The grip switch of a hand-therapy set sits in a small pod in the palm, and its upper half must turn a squeeze of the fingers into a press on the switch without overloading it. From the middle of the pod's underside, the lower half ends at z = 5 mm with a 23 x 58 mm outline (corners 7); a 1 mm circuit board lies between z = 4 and 5, backed by a rib across the pod at y = 0, and 2.2 x 8 mm screws come up from z = 2.5 at y = ±22. The switch's top is at z = 8.8 in the middle, a rubber cushion 5 mm across and 2 mm thick presses it, and an aerial beside it reaches z = 10.2. The pod may be 14 mm high, and 20,000 are made a year.

A separate key would need a guide and a spring. Instead the key is a tongue cut into the lid's top by a 1 mm slot on three sides, 12 mm wide, 22 mm long and 1.5 mm thick, moulded in one with it in ABS. It presses 16 mm from its root.

The cushion hangs from a low boss, 0.2 mm above the switch. After 0.8 mm of travel two legs land on the board, right over the rib, so a hard squeeze goes into the lower half and not into the switch. At that point the tongue is strained by 1.5 x 1.5 x 0.8 / 16² = 0.7%, which ABS stands; its life under repeated squeezes is to be tested. The slot ends at the tongue's root, where the strain is greatest. With sharp corners it would rise well above 0.7% there, and a crack could start, so both ends of the slot are full rounds with a radius of 0.5 mm, half the slot's width. They lower that peak but don't remove it, so the test must watch them for cracks.

Two bosses reach down to the board and clamp it as the screws pull up. Each screw has 5.5 mm in its boss.

The outer edges are rounded to 4 mm for the hand, and the top is at 13 mm. The slot runs straight through the top, so the mould needs no slide.

The model, in CadQuery:

```python
"""Pod lid. The closing fingers bend its tongue, whose cushion presses the switch. Then two legs land on the board, over the tray's rib."""

import math
import cadquery as cq

DRAFT = 1
SMALL_BOSS_D = 4.8
SMALL_PILOT = 1.75
POD_W, POD_L, POD_H, POD_SPLIT, POD_WALL, POD_ROUND, POD_SCREW_Y = 23, 58, 13, 5, 1.5, 4, 22
SENDER_Z = 4
SENDER_T = 1
KEY_H = 3.8
KEY_GAP = 0.2
TONGUE_W, TONGUE_Y, TONGUE_GAP, TONGUE_TRAVEL, LEG_T, LEG_L = 12, (-16, 6), 1, 0.8, 1.2, 3
CUSHION_D, CUSHION_T, CUSHION_Z = 5, 2, SENDER_Z + SENDER_T + KEY_H + KEY_GAP


def peg(d, z0, z1, draft=DRAFT / 2):
    """A round that is d across at its free end z1, and grows by its draft toward z0."""
    grown = d / 2 + abs(z1 - z0) * math.tan(math.radians(draft))
    return (
        cq.Workplane("XZ")
        .polyline([(0, z0), (grown, z0), (d / 2, z1), (0, z1)])
        .close()
        .revolve(360, (0, 0, 0), (0, 1, 0))
    )


def rib(width, length, top, foot):
    """A drafted rib, given at its free edge."""
    grow = abs(top - foot) * math.tan(math.radians(DRAFT * 0.6))
    return (
        cq.Workplane("XY", origin=(0, 0, top))
        .rect(width, length)
        .workplane(offset=foot - top)
        .rect(width + 2 * grow, length + 2 * grow)
        .loft(ruled=True)
    )


def pod_half(z, edge, inset=0):
    """The body that runs from the grip pod's split to the height z."""
    outline = cq.Sketch().rect(POD_W - 2 * inset, POD_L - 2 * inset).vertices().fillet(7 - inset)
    return (
        cq.Workplane("XY", origin=(0, 0, POD_SPLIT))
        .placeSketch(outline)
        .extrude(z - POD_SPLIT, taper=DRAFT)
        .faces(">Z")
        .edges()
        .fillet(edge)
    )


def tongue_slot():
    """Its ends are full rounds, so that no sharp corner starts a crack at the tongue's root."""
    (y0, y1), half = TONGUE_Y, TONGUE_W / 2
    out, end = half + TONGUE_GAP, TONGUE_GAP / 2
    far = y1 + TONGUE_GAP
    return (
        cq.Workplane("XY", origin=(0, 0, POD_H - POD_WALL))
        .moveTo(-half, y0 + end)
        .lineTo(-half, y1 - 0.5)
        .tangentArcPoint((-half + 0.5, y1), relative=False)
        .lineTo(half - 0.5, y1)
        .tangentArcPoint((half, y1 - 0.5), relative=False)
        .lineTo(half, y0 + end)
        .tangentArcPoint((out, y0 + end), relative=False)
        .lineTo(out, far - 1)
        .tangentArcPoint((out - 1, far), relative=False)
        .lineTo(-out + 1, far)
        .tangentArcPoint((-out, far - 1), relative=False)
        .lineTo(-out, y0 + end)
        .tangentArcPoint((-half, y0 + end), relative=False)
        .close()
        .extrude(5)
    )


ceiling = POD_H - POD_WALL
lid = (
    pod_half(POD_H, POD_ROUND)
    .cut(pod_half(ceiling, POD_ROUND - POD_WALL, inset=POD_WALL))
    .cut(tongue_slot())
    .union(peg(CUSHION_D + 0.4, ceiling + 0.5, CUSHION_Z + CUSHION_T))
)

leg = rib(LEG_T, LEG_L, SENDER_Z + SENDER_T + TONGUE_TRAVEL, ceiling + 0.5)
boss = peg(SMALL_BOSS_D - 0.4, ceiling + 0.5, SENDER_Z + SENDER_T)
pilot = peg(SMALL_PILOT - 0.05, SENDER_Z, ceiling - 0.3)
for s in (-1, 1):
    lid = (
        lid.union(leg.translate((s * (TONGUE_W / 2 - LEG_T / 2 - 0.1), 0, 0)))
        .union(boss.translate((0, s * POD_SCREW_Y, 0)))
        .cut(pilot.translate((0, s * POD_SCREW_Y, 0)))
    )

result = lid
```
